- Ties the two side beams of a spraying drone together, once at the front and once at the rear. One pattern must serve both places; 2,000 a year.
- Datum: middle of the beam, x along it, z up.
- Ends: the side beams' inner faces are 292 mm apart. Four M6 screws enter each end at y ±13.5, z ±19.5 and reach 19 mm in.
- Cables enter each end through a 26 mm opening on the axis and leave through one side face at x ±105, in 26 mm bushes.
- Seat at z +26: a load cell or battery socket on M4 screws at x ±36.
- Seat at z -26: an equipment deck on M4 screws at x ±28 and ±80, and ribs on M4 at x ±68, y ±5.5.
- The battery limits it to 23 mm either side of the axis.
- One rotor at full thrust puts 218 N m of bending and 130 N m of twist into an end.
- Outdoors, with farm chemicals.

Twist and bending together call for a closed box, and the cables need its inside free. I extrude it in 6061-T6, 40 x 52 mm, saw it to 292 mm and anodise it. The corners are solid enough to hold four 5 mm ports, which are tapped for the end screws, so no end plates are needed. Between the corners the hollow is 28 mm high, which clears the 26 mm cable opening.

The side walls are 2.8 mm. Top and bottom are 5 mm, because they take the bending and the M4 threads. At the rib screws, where two holes pierce the bottom, 218 N m gives about 22 MPa. The weakest section is at the cable exits. They pierce one side wall only, but that opens the box over 26 mm, and there the top and bottom, with their corners, carry the twist by bending sideways: 130 N m over the 42 mm between them is 3.1 kN on each, which at 13 mm gives 40 N m and, on 2,670 mm³, 15 MPa. With 19 MPa from the 218 N m that makes about 34 MPa, and 6061-T6 yields at about 240 MPa.

Every beam gets all the M4 holes. A few stay unused at the rear, but there is one part to stock and it fits both ends by turning it round.

CAD program (build123d, mm):

```python
"""Cross beam."""

from functools import cache
from math import radians, tan
from build123d import *

UP, DOWN = (0, 0, 1), (0, 0, -1)
FORE = (0, -1, 0)
SIDES = (1, -1)
PITCH = {3: 0.5, 4: 0.7, 5: 0.8, 6: 1.0, 12: 1.0, 14: 1.5}
DRILL_POINT = 118
BEAM_X = 162
BEAM_W = 32
BEAM_FLANGE = 5
CROSS_W, CROSS_H, CROSS_WALL, CROSS_CORNER = 40, 52, 2.8, (9, 14)
CROSS_LENGTH = 2 * BEAM_X - BEAM_W
PORTS = [(y, z) for y in (-13.5, 13.5) for z in (-19.5, 19.5)]
DUCT_HOLE = 26
CABLE_EXIT_X = 105
DECK_SCREWS = (-80, 80, -28, 28)
RIB_X = 68
RIB_BOLTS = (-5.5, 5.5)
CELL_SCREW = 36


def facing(at, way):
    """A place at a point, its z axis along way."""
    return Plane(at, z_dir=way).location


def both_sides(points):
    """A closed outline from its half on the side of positive first coordinates."""
    return [*points, *((-a, b) for a, b in reversed(points))]


def outline(points, plane=Plane.XY, radius=0, grow=0):
    """A polygon on a plane, grown all round and with round corners."""
    corners = [Vector(point) for point in points]
    if sum(a.cross(b).Z for a, b in zip(corners, corners[1:] + corners[:1])) < 0:
        corners.reverse()
    normals = [(b - a).normalized().cross(Vector(UP)) for a, b in zip(corners, corners[1:] + corners[:1])]
    grown = [at + (m + n) * (grow / (1 + m.dot(n))) for at, m, n in zip(corners, normals[-1:] + normals, normals)]
    with BuildSketch(plane) as sketch:
        Polygon(*grown, align=None)
        if radius:
            fillet(sketch.vertices(), radius)
    return sketch.sketch


def hole(at, way, d, depth, **more):
    """A drilled hole, as drill() takes it."""
    return {"at": tuple(at), "along": tuple(way), "d": d, "depth": depth, **more}


def tapped(at, way, size, thread):
    return hole(at, way, size - PITCH[size], thread + 3 * PITCH[size], tap=size, tap_depth=thread, pitch=PITCH[size])


def drill(holes):
    """Takes the holes out of the piece that is being built."""
    tools = []
    for h in holes:
        r, depth = h.get("ream", h["d"]) / 2, h["depth"]
        mouth = [(r, -0.5)]
        if "tap" in h:
            mouth = [(h["tap"] / 2, -0.5), (h["tap"] / 2, h["tap_depth"]), (r, h["tap_depth"])]
        if "countersink" in h:
            mouth = [(h["countersink"] / 2 + 0.5, -0.5), (r, h["countersink"] / 2 - r)]
        tip = depth + r / tan(radians(DRILL_POINT / 2))
        tool = Solid.revolve(outline([(0, -0.5), *mouth, (r, depth), (0, tip)], Plane.XZ).face(), 360, Axis.Z)
        tools.append(facing(h["at"], h["along"]) * tool)
    add(tools, mode=Mode.SUBTRACT)


def mirrored(points):
    return [(side * x, *rest) for x, *rest in points for side in SIDES]


def cross_section():
    """The corners hold the screw ports."""
    upper = [(CROSS_W / 2 - CROSS_WALL, CROSS_CORNER[1]), CROSS_CORNER, (CROSS_CORNER[0], CROSS_H / 2 - BEAM_FLANGE)]
    hollow = outline(both_sides([(y, -z) for y, z in reversed(upper)] + upper), radius=1.5)
    with BuildSketch(Plane.YZ) as section:
        RectangleRounded(CROSS_W, CROSS_H, 1.5)
        add(hollow, mode=Mode.SUBTRACT)
        with Locations(*PORTS):
            Circle((6 - PITCH[6]) / 2, mode=Mode.SUBTRACT)
    return section.sketch


def rib_bolts():
    return mirrored([(RIB_X, y) for y in RIB_BOLTS])


def tongue_holes(end):
    """Where a deck is screwed to its cross beam, from the middle of the beam's underside."""
    return [(x, 0) for x in DECK_SCREWS] + (rib_bolts() if end < 0 else [])


def cross_beam_holes():
    holes = [tapped((x, y, -CROSS_H / 2), UP, 4, BEAM_FLANGE + 2) for x, y in tongue_holes(-1)]
    for side in SIDES:
        holes.append(tapped((side * CELL_SCREW, 0, CROSS_H / 2), DOWN, 4, BEAM_FLANGE + 2))
        holes.append(hole((side * CABLE_EXIT_X, CROSS_W / 2, 0), FORE, DUCT_HOLE, CROSS_WALL + 1))
        holes += [tapped((side * CROSS_LENGTH / 2, y, z), (-side, 0, 0), 6, 22) for y, z in PORTS]
    return holes


@cache
def make_cross_beam():
    with BuildPart() as beam:
        extrude(cross_section(), CROSS_LENGTH / 2, both=True)
        drill(cross_beam_holes())
    return beam.part


result = make_cross_beam()
```
